The bonnet joins an air actuator to a gas valve and clamps the valve's diaphragms. It is also the lower piston's cylinder. Heights are from its foot.

- **Foot:** presses on a ring 18.5 mm across, in an M20 x 1 thread whose rim is at 4.8 mm. Torque: 21 N m, about 7 kN.
- **Button:** 7.9 mm across, top at 0.15 mm, rising 0.4 mm.
- **Piston:** O-rings for a 6 mm bore at 4.0 mm and a 21 mm bore at 12.6 mm. Its disc fills 10.9 to 14.3 mm and rises 0.4 mm.
- **Housing:** M24 x 0.75, 26 mm outside, landing at 10.5 mm ± 0.02. A bulkhead lies at 15.5 mm.
- **Screws beside it:** 7 mm heads, 15.4 mm from the axis, tops at 3.8 mm. They must rise 5 mm.
- **Air:** up to 6 bar under the piston; spaces above piston and diaphragms must vent.
- **Volume:** 7,200 a year.

Turning from 304 bar keeps the M20 foot, the 6 mm stem bore and the 21 mm cylinder in line. The bonnet touches no process gas.

Its shoulder is at 5.5 mm, 0.7 mm above the body's rim. The full 7 kN therefore reaches the diaphragms. A 9 mm recess in the foot clears the button as it rises.

The neck is 23.4 mm wide up to 9.5 mm. Screw heads pass it with 0.2 mm to spare and can rise 5.7 mm before they meet the 26 mm flange. Two flats, 22 mm apart, hold the bonnet while the housing is screwed on.

The cylinder floor is at 10.5 mm, 0.4 mm under the shut piston, so the piston can follow a wearing seat. Where air presses, the thinnest wall is 0.9 mm: 0.6 x 10.5 / 0.9 = 7 MPa. Tapered mouths lead the O-rings in. Slots 3 mm wide across foot and rim vent the two spaces.

CAD program (CadQuery, mm):

```python
"""Actuator bonnet. Its hollow top is the lower cylinder. Its neck lets the screws beside the bonnet rise."""

import cadquery as cq

THREAD = 20
RELIEF = 18.5
AF = 22
RING_H = 4
BUTTON_D = 8
BUTTON_H = 4.15
FOOT_THREAD = 3.9
SHOULDER = 5.5
STEM_D = 6
STEM_Z = BUTTON_H - RING_H
AIR_D = 26
AIR_NECK = 23.4
FLANGE_Z = 9.5
HOUSING_Z = 10.5
HOUSING_THREAD = 24
HOUSING_GRIP = 15.5
HOUSING_RELIEF = 22.8
HOUSING_RUN_OUT = 11.8
LEAD_D = 6.8
LEAD_L = 0.7
VENT_W = 3
LOWER_D = 21
LOWER_FLOOR = 10.5
STAND = (True, True, False)


def outline(*points):
    """Half section of a turned piece, from (diameter, z)."""
    return cq.Workplane("XZ").polyline([(d / 2, z) for d, z in points]).close()


def bonnet_foot():
    """M20 x 1 with its chamfer and relief."""
    return [(RELIEF, 0), (THREAD, 0.75), (THREAD, FOOT_THREAD), (RELIEF, FOOT_THREAD), (RELIEF, SHOULDER)]


bonnet = outline(
    (BUTTON_D + 1, 0), *bonnet_foot(), (AIR_NECK, SHOULDER), (AIR_NECK, FLANGE_Z), (AIR_D, FLANGE_Z), (AIR_D, HOUSING_Z),
    (HOUSING_RELIEF, HOUSING_Z), (HOUSING_RELIEF, HOUSING_RUN_OUT), (HOUSING_THREAD, HOUSING_RUN_OUT),
    (HOUSING_THREAD, HOUSING_GRIP - 0.5), (HOUSING_RELIEF, HOUSING_GRIP), (LOWER_D + 0.8, HOUSING_GRIP),
    (LOWER_D, HOUSING_GRIP - 1), (LOWER_D, LOWER_FLOOR), (LEAD_D, LOWER_FLOOR), (STEM_D, LOWER_FLOOR - LEAD_L),
    (STEM_D, STEM_Z + 1), (BUTTON_D + 1, STEM_Z + 1),
).revolve(360, (0, 0, 0), (0, 1, 0))

# a slotted plate holds these flats while the housing goes on
flats = (
    cq.Workplane("XY", origin=(0, 0, SHOULDER))
    .pushPoints([(0, AF), (0, -AF)])
    .box(AF, AF, FLANGE_Z - SHOULDER, centered=STAND)
)
vents = (
    cq.Workplane("XY")
    .pushPoints([(0, 0, 0), (0, 0, HOUSING_GRIP - LEAD_L)])
    .box(VENT_W, AIR_D, LEAD_L, centered=STAND)
)

result = bonnet.cut(flats).cut(vents)
```
